Design the contact through which a robot vacuum takes current from its dock. It lies on the underside of the machine's plastic floor, which is 3 mm thick. From the contact's centre, two slots go through the floor at x ±7.25 mm; each is 1.3 mm wide in x and 4.4 mm long in y.

A sprung dock pin presses up from below and may land up to 5 mm off centre in x or in y. It carries 0.6 A at 19 V. Inside the machine a wire must be soldered to the part. The underside slides over door sills and is exposed to dust and damp summer air, so nothing should stand more than 1 mm below the floor. Each machine has two, which makes 120,000 a year.

The dock pin's scatter sets the size. A plate 12.4 × 12 mm still leaves 1.2 and 1 mm of metal beyond the worst landing point. I stamp it from 0.4 mm DC01 steel, cheap at 120,000 a year, and nickel plate it so that the contact face does not rust. At 0.6 A the resistance of steel does not matter.

Two tabs, 4 mm wide, leave the plate's ends and rise through the slots with 0.2 mm to spare at each edge. In assembly they are folded inward over the floor, which clamps the pad without screws or glue. The folded ends lie flat inside the machine and give the wire a place to be soldered.

The plate lies flat against the underside and stands only 0.4 mm below it. Its corners are rounded by 1 mm, and a sill meets no more than that 0.4 mm step.

The model, in CadQuery:

```python
"""Charge pad."""

import cadquery as cq

SHELL = 3
PAD = (14, 12)
PAD_T = 0.4
PAD_TAB = (4, 2.5)
PAD_SHOULDER = 0.8

half, t, (wide, lap) = PAD[0] / 2, PAD_T, PAD_TAB

tab = (
    cq.Workplane("XZ")
    .moveTo(half - 2, 0)
    .lineTo(half - t, 0)
    .tangentArcPoint((half, t), relative=False)
    .lineTo(half, SHELL - t)
    .tangentArcPoint((half - t, SHELL), relative=False)
    .lineTo(half - t - lap, SHELL)
    .lineTo(half - t - lap, SHELL + t)
    .lineTo(half - t, SHELL + t)
    .tangentArcPoint((half + t, SHELL - t), relative=False)
    .lineTo(half + t, t)
    .tangentArcPoint((half - t, -t), relative=False)
    .lineTo(half - 2, -t)
    .close()
    .extrude(wide / 2, both=True)
)

contact = (
    cq.Workplane("XY")
    .rect(2 * (half - PAD_SHOULDER), PAD[1])
    .extrude(-t)
    .edges("|Z")
    .fillet(1)
    .union(tab)
    .union(tab.mirror("YZ"))
)

result = contact
```
